The electronics at one end of a pallet robot need a carrier that lifts out as one piece. Take x outward from the robot's middle and y from its centreline. The side walls are at y ±264, a bulkhead ends at x 405, and a flange above, from x 558, limits the way out. Four welded cleats with M5 threads stand at x 430 and 535, y ±251, up to 1 mm out of place. All units centre on x 482.5. A computer at y 165 and a safety controller at y 25 have M4 screws 119 mm apart; a router at y -215 has them 114 mm apart. A circuit board at y -105 stands on four M3 standoffs at 100 x 90 mm, and a sounder at y -37 needs a 22.3 mm hole. Together they weigh under 2 kg. 150 a year.

Two kilograms hardly load a plate of this size, so the threads set its thickness. In 5 mm of 5052 aluminium the M4 x 8 screws, through 3 mm ears, find 5 mm of thread, and so do the standoffs. No nuts are needed below, and all units but the sounder can be changed from above.

The plate is 145 x 520 mm. It ends 4 mm short of each side wall, 5 mm from the bulkhead and 3 mm inside the flange above, so it goes straight up and down. The four fixing holes are 7 mm for M5 screws under large washers, which takes up the cleats' 1 mm of scatter.

It stays flat: laser cut, then tapped, with no bends.

The model, in CadQuery:

```python
"""Front tray."""

import cadquery as cq

SIDES = (-1, 1)
CORNERS = [(-1, -1), (1, -1), (-1, 1), (1, 1)]  # the signs of x and y at the circuit board's four holes
PANEL_HOLE = 22.3
WEB_Y = 264
CLEAT_W = 26
DROP_IN = 4
CLEAT_Y = WEB_Y - CLEAT_W / 2
TRAY_X, TRAY_Z, TRAY_T, TRAY_HOLE = (410, 555), 176, 5, 7
TRAY_SCREWS = [(x, side * CLEAT_Y) for side in SIDES for x in (430, 535)]
EAR = 7
COMPUTER, SAFETY, ROUTER = (105, 150, 55), (105, 90, 70), (100, 56, 30)
COMPUTER_Y, SAFETY_Y, SOUNDER_Y, BOARD_Y, ROUTER_Y = 165, 25, -37, -105, -215  # on the front tray
OUTPUT_BOARD = (110, 100)
BOARD_HOLE_IN = 5

TRAY_MIDDLE = sum(TRAY_X) / 2


def ears(size, y):
    """The two screws of a case that stands at y on a tray."""
    return [(TRAY_MIDDLE + side * (size[0] / 2 + EAR), y) for side in SIDES]


BOARD_HOLES = [(sx * (OUTPUT_BOARD[0] / 2 - BOARD_HOLE_IN), sy * (OUTPUT_BOARD[1] / 2 - BOARD_HOLE_IN)) for sx, sy in CORNERS]
FRONT_EARS = ears(COMPUTER, COMPUTER_Y) + ears(SAFETY, SAFETY_Y) + ears(ROUTER, ROUTER_Y)

result = (
    cq.Workplane("XY", origin=(0, 0, TRAY_Z))
    .center(TRAY_MIDDLE, 0)
    .rect(TRAY_X[1] - TRAY_X[0], 2 * (WEB_Y - DROP_IN))
    .extrude(-TRAY_T)
    .edges("|Z")
    .fillet(5)
    .faces(">Z")
    .workplane(origin=(0, 0, TRAY_Z))
    .pushPoints(TRAY_SCREWS)
    .hole(TRAY_HOLE)
    .pushPoints(FRONT_EARS)
    .hole(4)
    .pushPoints([(TRAY_MIDDLE + x, BOARD_Y + y) for x, y in BOARD_HOLES])
    .hole(3)
    .pushPoints([(TRAY_MIDDLE, SOUNDER_Y)])
    .hole(PANEL_HOLE)
)
```
